A coil of mesh hangs behind a machine on a shaft between two arms. Please design the arm; both sides use the same one, so 40 are needed a year.

It starts at the rear face of a 60 mm square frame post, which is the datum. The shaft's axis is 310 mm behind it. There a saddle block stands on the arm, with a foot 55 mm long and 30 mm wide. The block has M6 threads in its underside, 19.5 mm before and behind the shaft's axis, and its screws come from below.

A 45 degree brace from the post meets the arm's underside and ends 230 mm from the datum. The coil and shaft weigh 115 kg together. Let one arm carry all of it, in case a coil is set down on one side first. A separate plate closes the free end.

The shaft's axis lies only 80 mm beyond the brace. The full 1130 N there gives 90 N m. A 50 mm square tube with a 4 mm wall has a section modulus of about 10 000 mm³, so the stress is 9 MPa. The width is set by the saddle: 50 mm gives its 30 mm foot a flat seat inside the tube's rounded corners.

The arm is S235 tube, sawn to 350 mm, welded to post and brace, drilled in a jig and coated with the frame. It runs 40 mm past the shaft's axis, which leaves 12.5 mm behind the saddle's foot.

Two 6.6 mm holes pass through both walls, 39 mm apart, so the screws reach the block from below and no thread has to be cut in the thin tube.

The part in build123d (millimetres):

```python
"""Unwinder arm. The post's rear face is at y = 1010, and y runs back from it; z points up from the tube's middle."""

from build123d import *

X = Vector(1, 0, 0)
Y = Vector(0, 1, 0)
Z = Vector(0, 0, 1)
CLEAR = {4: 4.5, 5: 5.5, 6: 6.6, 8: 9, 10: 11, 12: 13.5}
TUBE, TUBE_WALL = 60, 6
FRAME_D = 1010
UNWIND_TUBE = 50
UNWIND_WALL = 4
UNWIND_Z = 547
UNWIND_END = 1360
UNWIND_AT = (1320, UNWIND_Z + UNWIND_TUBE)
UNWIND_BOLTS = 39


def facing(point, way, x_dir=None):
    """A place whose z points along way."""
    return Location(Plane(Vector(point), x_dir=x_dir, z_dir=way))


def about(size, middle=0):
    return middle - size / 2, middle + size / 2


def pegs(points, way, d, length, mode=Mode.ADD):
    with Locations(*[facing(p, way) for p in points]):
        Cylinder(d / 2, length, align=(Align.CENTER, Align.CENTER, Align.MIN), mode=mode)


def drilled(points, way, d, depth):
    pegs(points, way, d, depth, Mode.SUBTRACT)


def tube(way, start, end, size=TUBE, wall=TUBE_WALL, mitres=(0, 0), inward=None):
    """Square tube along a machine axis; a mitred end is cut back at 45 degrees toward inward."""
    with BuildPart() as bar:
        with BuildSketch(Plane(way * start, x_dir=X if way != X else Y, z_dir=way)):
            RectangleRounded(size, size, wall + 1)
            RectangleRounded(size - 2 * wall, size - 2 * wall, 1, mode=Mode.SUBTRACT)
        extrude(amount=end - start)
        if mitres[0]:
            split(bisect_by=Plane(way * (start + size / 2), z_dir=way - inward), keep=Keep.TOP)
        if mitres[1]:
            split(bisect_by=Plane(way * (end - size / 2), z_dir=-way - inward), keep=Keep.TOP)
    return bar.part


with BuildPart() as arm:
    add(tube(Y, FRAME_D, UNWIND_END, UNWIND_TUBE, UNWIND_WALL))
    drilled([(0, y, UNWIND_TUBE / 2) for y in about(UNWIND_BOLTS, UNWIND_AT[0])], -Z, CLEAR[6], UNWIND_TUBE)

result = arm.part
```
